Two bare copper bars share out battery power inside a drone. They need an insulating seat on the aluminium floor plate. Datum: centre of the seat, on the plate.

- Bars: 18 mm wide, 116 mm long, 6 mm thick, lying along y at x = ±22. They carry 45.6 V between them.
- Each bar is held by 2.9 mm thread-forming screws, 13 mm long, at y = ±53.
- Six M5 lug screws along each bar's middle, from y = -40 to 40, end level with its underside and may stand slightly proud.
- The plate is 2 mm thick, with screw holes at x = 0, y = ±50. Its screws, 2.9 by 9.5 mm, come from below.
- Tightening a lug screw puts 3 N m on a bar.
- The bars' tops stay within 18 mm of the plate, because leads cross above.
- Vibration and warm copper.
- 100 a year.

The seat has to insulate, hold screws and stay low. PA12 does all three, and printing it needs no tool for 100 pieces. I make a block of 70 by 124 mm, 10 mm high, so the bars' tops lie at 16 mm.

Under each bar runs a channel 8 mm wide and 92 mm long. It gives the lug screws' ends room, and its 2 mm floor keeps them off the aluminium. The bar screws' pilot holes also stop 2 mm above the plate. Those screws reach 7 mm into the nylon and end 1 mm short of the hole's bottom. They stand 106 mm apart, so 3 N m of tightening loads each with only 28 N sideways.

The two pilots for the plate's screws lie on the centreline, 13 mm from either bar's edge, so steel from the plate never comes near live copper. A slot of 14 by 80 mm opens the middle.

The part in build123d (millimetres):

```python
"""Bus carrier."""

from functools import cache
from build123d import *

Z = Vector(0, 0, 1)
BOTH = (1, -1)
UP = (Align.CENTER, Align.CENTER, Align.MIN)
PILOT = {2.2: 1.8, 2.9: 2.4}  # holes for thread-forming screws
BAR_X = 22
BAR_Y = 85
BAR_SCREW_Y = 53
CARRIER = (70, 124, 10)


def add_round(at, way, d, long, mode=Mode.ADD):
    with Locations(Plane(at, z_dir=way)):
        Cylinder(d / 2, long, align=UP, mode=mode)


def hole(at, way, d, deep):
    add_round(at, way, d, deep, Mode.SUBTRACT)


def block(xs, ys, zs, mode=Mode.ADD):
    with Locations((sum(xs) / 2, sum(ys) / 2, sum(zs) / 2)):
        Box(abs(xs[1] - xs[0]), abs(ys[1] - ys[0]), abs(zs[1] - zs[0]), mode=mode)


CARRIER_SCREWS = [(0, BAR_Y + s * 50) for s in BOTH]
BARS = [(-BAR_X, BAR_Y), (BAR_X, BAR_Y)]  # plus, minus


@cache
def make_bus_carrier():
    with BuildPart() as carrier:
        with BuildSketch():
            RectangleRounded(*CARRIER[:2], 4)
            RectangleRounded(14, 80, 4, mode=Mode.SUBTRACT)
        extrude(amount=CARRIER[2])
        for x, y in CARRIER_SCREWS:
            hole((x, y - BAR_Y, 0), Z, PILOT[2.9], CARRIER[2])
        for x, _ in BARS:
            block((x - 4, x + 4), (-46, 46), (2, CARRIER[2]), Mode.SUBTRACT)
            for s in BOTH:
                hole((x, s * BAR_SCREW_Y, 2), Z, PILOT[2.9], CARRIER[2])
    return carrier.part


result = make_bus_carrier()
```
